Small goods of up to 100 g, mostly dry but some with a film of oil, are picked at -60 kPa by this bellows suction cup, nominal 10 mm at the lip, with twice the load as holding force. It pushes onto a holder with a 3.5 mm nose and a 4.2 mm barb, whose back is 4 mm below the holder's shoulder and which tapers off within 3 mm. The moulder fills 0.8 mm walls in oil-resistant compounds and 0.5 mm in its freest-flowing one, and 20,000 cups are wanted each year.

At this size, flexing decides the compound. A 0.8 mm wall is (0.8/0.5)³ = 4 times as stiff in bending as one of 0.5 mm, and folds only 2 mm deep would hardly close. So I take black silicone at 0.5 mm and accept that it swells in oil: the cup should keep to dry goods, and that need is missed.

Two crests of 10.8 mm over 7 mm waists stand 2.7 mm apart. The 10.3 mm lip tapers to a 0.25 mm land, whose filling is to be tested, and leaves 75 mm²: 4.5 N at -60 kPa, and half of that is 2.3 times the load.

The neck is plain, 6 mm outside. Its 3 mm bore grips the nose, and 4 mm down it steps out to a 4.1 mm pocket where the barb catches. The cup is transfer moulded in one piece over a solid core.

CAD program (OpenSCAD, mm):

```openscad
// Cup 10.

$fn = 96;
eps = 0.01;

wall = 0.5;

// Neck, for a holder's 3.5 mm nose, whose 4.2 mm barb catches in the pocket
neck_d = 6;
bore = 3;      // as moulded: a seventh under the holder's nose, which it seals on
grip = 4;      // length of that bore
pocket = 4.1;  // room under it for the flange or barb that holds the cup
mouth = 0.7;   // lead-in chamfer
top_r = 0.3;

// Outside diameters, and heights above the lip
lip = 10.3;
throat = 7;    // the waist next to the lip
throat_z = 1.4;
waist = 7;
root_r = 0.3;  // radius in a waist
crests = 2;
crest = 10.8;
crest_z = 2.8; // of the lowest crest
pitch = 2.7;
crown_r = 0.75; // radius on a crest
neck_z = 8;
height = 14.8;
roof_z = 7.2;  // where the bellows' inside ends
land = 0.25;   // the lip tapers to its edge, and stands on a land of this width
fold_r = 0.25; // radius inside a crest

lip_edge = 0.4;   // height of the lip's edge
pocket_r = 0.4;   // on the pocket's corners
shoulder_r = 0.5; // where the shoulder meets the neck

// Direction of the straight that runs tangent from bend a to bend b.
function heading(a, b) =
    let (dr = b[0] - a[0], dz = b[1] - a[1])
    atan2(dz, dr) - asin((b[2] - a[2]) / norm([dr, dz]));

// Points of the arc round a bend, between the straights before and after it.
function bend_points(before, bend, after) =
    bend[2] == 0 ? [[bend[0], bend[1]]] :
    let (
        start = heading(before, bend),
        turn = heading(bend, after) - start,
        steps = max(1, ceil(abs(turn) / 360 * $fn))
    )
    [for (i = [0:steps])
        let (way = start + turn * i / steps)
        [bend[0] + bend[2] * sin(way), bend[1] - bend[2] * cos(way)]];

// A half section of straights and tangent arcs, closed along the axis.
// A bend is [r, z, radius]: its centre, and a radius that is + round a crest, - in a waist and 0 at a corner.
module rubber_section(bends, axis = 0) {
    last = len(bends) - 1;
    path = [[axis, bends[0][1], 0], each bends, [axis, bends[last][1], 0]];
    polygon([
        [axis, bends[0][1]],
        for (i = [1:last + 1]) each bend_points(path[i - 1], path[i], path[i + 1]),
        [axis, bends[last][1]]
    ]);
}

// The bends between the crests, from the one next to the lip to the one under the neck.
waists = [
    [throat / 2 + root_r, throat_z, -root_r],
    for (k = [1:crests - 1]) [waist / 2 + root_r, crest_z + (k - 0.5) * pitch, -root_r],
    [neck_d / 2 + shoulder_r, neck_z, -shoulder_r]
];

// The bend of the crest at height z.
function crown(z) = [crest / 2 - crown_r, z, crown_r];

// How far out the bend inside the crest at z may lie, if the flank toward that waist keeps its wall.
function fold_reach(z, w) =
    let (
        rise = abs(z - w[1]),
        slope = heading([w[0], z - rise, w[2]], crown(z))
    )
    w[0] + (rise * cos(slope) + w[2] - wall - fold_r) / sin(slope);

// Lip, folds, shoulder and neck.
module cup_outside() {
    rubber_section([
        [lip / 2, 0, 0],
        [lip / 2, lip_edge, 0],
        waists[0],
        for (k = [0:crests - 1]) each [crown(crest_z + k * pitch), waists[k + 1]],
        [neck_d / 2 - top_r, height - top_r, top_r],
        [bore / 2, height, 0]
    ]);
}

// The air space: from the lip's land it follows the folds at one wall's distance, then narrows to pocket and neck bore.
module cup_inside() {
    catch_z = height - grip;
    rubber_section([
        [lip / 2 - land, -eps, 0],
        [lip / 2 - land, 0, 0],
        for (k = [0:crests - 1])
            let (z = crest_z + k * pitch, w = waists[k])
            each [
                [w[0], w[1], w[2] - wall],
                [min(fold_reach(z, w), fold_reach(z, waists[k + 1])), z, fold_r]
            ],
        [pocket / 2 + pocket_r, roof_z, -pocket_r],
        [pocket / 2 - pocket_r, catch_z - pocket_r, pocket_r],
        [bore / 2, catch_z, 0],
        [bore / 2, height - mouth, 0],
        [bore / 2 + mouth, height, 0],
        [bore / 2 + mouth, height + eps, 0]
    ], axis = -eps);
}

rotate_extrude()
    difference() {
        cup_outside();
        cup_inside();
    }
```
